When the cable gland is tightened, a plastic nut turns against a soft rubber grommet. Without something between them the nut would drag and twist the rubber. Design that piece, 20,000 a year.

It lies in a round seat 55 across that widens slightly to the rear. In front is the grommet's flat back face, 39 inside and 55.3 outside. Behind, the nut presses with a ring 41.8 inside and 49 outside, and moves 5 forward while tightening. A cord up to 36.8 thick passes through the middle. I estimate the squeeze at 1 kN. The place can get damp.

A flat steel washer does this: the nut slides on it while the rubber stays still. It is stamped from DC01 sheet in one stroke, tumbled to take off the burr that would cut rubber, and zinc plated against damp.

The outside is 54.7, so it slides freely in the 55 seat yet leaves only a narrow gap for rubber to creep into. The 39 hole matches the grommet and clears the thickest cord by 1.1 all round.

The nut's ring is narrower than the rubber, so the washer also spreads the load. It overhangs the ring by 2.85. At 1 kN over 1,155 mm² the pressure is 0.87 MPa, and the bending stress in 1.21 sheet is about 3 × 0.87 × 2.85²/1.21² = 14.5 MPa. It stays flat.

The model, in FreeCAD:

```python
"""Friction washer."""

import FreeCAD as App
import Part
from FreeCAD import Vector

SEAT_R = 27.5
WASHER_T = 1.21
WASHER_OD = 2 * SEAT_R - 0.3
WASHER_ID = 39

washer = Part.makeCylinder(WASHER_OD / 2, WASHER_T)
washer = washer.cut(Part.makeCylinder(WASHER_ID / 2, WASHER_T))

result = washer
Part.show(result)
```
